Springs in a piston motor's barrel hold its shoes down through a tilting retainer plate. We need the ball-shaped piece between springs and retainer. Positions are from the ball's centre; inboard is toward the barrel.

- Retainer: a conical seat for a 68 mm ball, 20° to its own axis. It tilts to 18° or 12°. At 18° the contact ring runs from 1.2 to 20.9 mm outboard, and its bore's edge reaches 3.3 mm inboard.
- Springs: nine, 7 mm across, on a 71 mm circle, 93 N each, ending 22 mm inboard.
- Barrel nose inside the part: 63 mm across, tapering from 3 mm inboard to 58 mm at its end, 10 mm outboard.
- Shaft through the middle: 50 mm spline, 38 teeth, module 1.25, 20°. The part turns with it at up to 1,900 rpm.
- The part slides 1.1 mm inboard when the tilt changes.
- The pistons leave 78 mm around it; outboard it enters a 66 mm bore.
- Hydraulic oil up to 90 °C; 3,000 a year.

The ball has to reach past the lowest point of the retainer's contact ring, 20.9 mm outboard, so it is cut off at 21 mm.

Inside, it must clear the barrel's nose. A straight 63.3 mm bore would break through the ball 13 mm outboard, where the ball is only 2 x √(34² - 13²) = 62.8 mm across. The bore therefore narrows with the nose to 58.3 mm and leaves at least 2 mm of wall. It ends 3 mm past the nose, which allows the 1.1 mm of slide.

The last 8 mm carry the spline, so the shaft turns the guide while the guide slides. On the nose's straight part it has 0.15 mm of play a side.

The springs' circle is wider than the ball. The back flares to 77 mm to carry them, and the flare starts 8 mm inboard, clear of the tilted retainer's edge.

The part is 42CrMo4, turned and broached, then nitrided because the ball rubs in its seat.

The part in FreeCAD (millimetres):

```python
"""Ball guide. The springs bear on its flared back; its bore follows the barrel's nose."""

import math
import FreeCAD as App
import Part
from FreeCAD import Vector

# The shaft's spline, the barrel's nose and the guide
MODULE = 1.25
TEETH = 38
NOSE_R = 31.5
NOSE_TIP_R = 29
NOSE_CONE = 13
GUIDE_R = 34
GUIDE_BACK = 22
GUIDE_BACK_R = 38.5


def polar(r, angle, z=0):
    return Vector(r * math.cos(math.radians(angle)), r * math.sin(math.radians(angle)), z)


def tip_r(module, teeth):
    return module * (teeth / 2 + 1)


def root_r(module, teeth):
    return module * (teeth / 2 - 1.25)


def flank(module, teeth, inner, outer, backlash, shares=(0, 0.45, 1)):
    """Radius and half angle of a tooth, at places up its involute."""
    pitch, pressure = module * teeth / 2, math.radians(20)
    base = pitch * math.cos(pressure)
    half = (module * math.pi / 2 - backlash) / (2 * pitch) + math.tan(pressure) - pressure
    side = []
    for share in shares:
        r = inner + (outer - inner) * share
        a = math.acos(min(1, base / r))
        side.append((r, math.degrees(half - math.tan(a) + a)))
    return side


def tooth_corners(teeth, side, z):
    return [polar(r, 360 * k / teeth + way * a, z) for k in range(teeth) for way in (-1, 1) for r, a in side[::-way]]


def toothed_bore(module, teeth, z, play=0.1):
    """Corners of the broach for an inner spline that takes this wheel."""
    side = flank(module, teeth, spline_bore_r(module, teeth), tip_r(module, teeth) + 0.1 * module, -play)
    return tooth_corners(teeth, side, z)


def spline_bore_r(module, teeth):
    return root_r(module, teeth) + 0.45 * module


GUIDE_NOSE = -21
GUIDE_STEP = -13
GUIDE_PLAY = 0.15

bore = NOSE_R + GUIDE_PLAY


def on_ball(z):
    """Point of the ball's outline at height z."""
    return Vector(math.sqrt(GUIDE_R**2 - z**2), 0, z)


# Half section, from the ball's equator round the back and the bore to the nose
outline = Part.makePolygon([
    Vector(GUIDE_R, 0, 0),
    Vector(GUIDE_R, 0, 8),
    Vector(GUIDE_BACK_R, 0, 13),
    Vector(GUIDE_BACK_R, 0, GUIDE_BACK),
    Vector(bore, 0, GUIDE_BACK),
    Vector(bore, 0, GUIDE_STEP + NOSE_CONE),
    Vector(NOSE_TIP_R + GUIDE_PLAY, 0, GUIDE_STEP),
    Vector(0, 0, GUIDE_STEP),
    Vector(0, 0, GUIDE_NOSE),
    on_ball(GUIDE_NOSE),
])
ball = Part.Arc(on_ball(GUIDE_NOSE), on_ball(GUIDE_NOSE / 2), Vector(GUIDE_R, 0, 0)).toShape()
half = Part.Face(Part.Wire(outline.Edges + [ball]))
guide = half.revolve(Vector(0, 0, 0), Vector(0, 0, 1), 360)

corners = toothed_bore(MODULE, TEETH, -GUIDE_R)
broach = Part.Face(Part.makePolygon(corners + corners[:1])).extrude(Vector(0, 0, 2 * GUIDE_R))
guide = guide.cut(broach)

result = guide
Part.show(result)
```
